Design one finger for a two-jaw gripper on a robot; both sides use the same part, so 200 a year. It holds an aluminium valve body by its round barrel, 66 mm across, between flanges 148 mm apart.

Heights count from the gripper's foot, widths from its centre line, with the jaws closed on the part. The barrel lies across, its axis at height 160. The jaw's flat outer face is 44 mm out, 22 mm wide and 70.5 to 97 high, with M5 threads at 79 and 91, 14 deep. The gripper's body ends at height 70. A rubber pad, 2 mm thick and 38 wide, is glued between finger and barrel and gives by 0.2. Each jaw opens by 13 mm, and the barrel must then come out forwards. Take 480 N of grip on each finger. If the grip weakens, the part shouldn't simply slide out. Coolant and chips.

Friction alone shouldn't keep the part in, so the finger ends in a claw that reaches round the barrel to 45° beyond its widest point. There its tip hooks 8 mm over the barrel. Opened by 13 mm, tip and pad clear it by 4 mm, so the part still comes out forwards.

The claw's radius is 33 + 2 − 0.2 = 34.8 mm, which leaves the pad its squeeze. The finger is 40 mm wide, 1 mm more than the pad at each side.

The root is a straight bar 10 mm thick on the jaw's face, starting 2 mm above the gripper's body. Two M5 screws hold it, heads sunk 5 mm. The weakest section is at the upper screw: 480 N on a 69 mm lever bends it with 64 MPa, about a quarter of what 6061-T6 yields at.

The outline is one constant profile, so it is milled from bar round its contour and drilled from the side. It is painted against coolant.

CAD program (CadQuery, mm):

```python
"""Finger."""

import math
import cadquery as cq

FLANGE = 100
GRIP = 272
CLEARANCE = {2: 2.2, 3: 3.4, 4: 4.5, 5: 5.5, 6: 6.6, 8: 9, 10: 11, 12: 13.5, 16: 18}
COUNTERBORE = {3: 6, 4: 8, 5: 10, 6: 11, 8: 15, 10: 18, 16: 36}
ADAPTER_T = 12
GRIPPER = (46, 128, 70)
JAW_Y = (24, 44)
FINGER_W, FINGER_T = 40, 10
PAD_T = 2
PAD_SQUEEZE = 0.2
VALVE_D = 66

FINGER_HOLES = [(0, GRIPPER[2] + z) for z in (9, 21)]
FINGER_AT = GRIP - FLANGE - ADAPTER_T  # the workpiece's axis, from the gripper's foot
CLAW_R = VALVE_D / 2 + PAD_T - PAD_SQUEEZE


def around(r, angle):
    """A point in y and z at this radius and angle about the workpiece's axis."""
    a = math.radians(angle)
    return r * math.cos(a), FINGER_AT + r * math.sin(a)


def finger_outline():
    """In y and z: a straight root, and a claw that lies round the barrel."""
    r, root, y = VALVE_D / 2 + FINGER_T, GRIPPER[2] + 2, JAW_Y[1]
    return (
        cq.Workplane("YZ")
        .moveTo(y + FINGER_T, root)
        .lineTo(y, root)
        .lineTo(y, root + 28)
        .tangentArcPoint(around(CLAW_R, -35), relative=False)
        .threePointArc(around(CLAW_R, 5), around(CLAW_R, 45))
        .lineTo(*around(r, 45))
        .threePointArc(around(r, 27.5), around(r, 10))
        .lineTo(y + FINGER_T, root + 30)
        .close()
    )


result = (
    finger_outline()
    .extrude(FINGER_W / 2, both=True)
    .copyWorkplane(cq.Workplane("ZX", origin=(0, JAW_Y[1] + FINGER_T, 0)))
    .pushPoints([(z, x) for x, z in FINGER_HOLES])
    .cboreHole(CLEARANCE[5], COUNTERBORE[5], 5, FINGER_T)
)
```
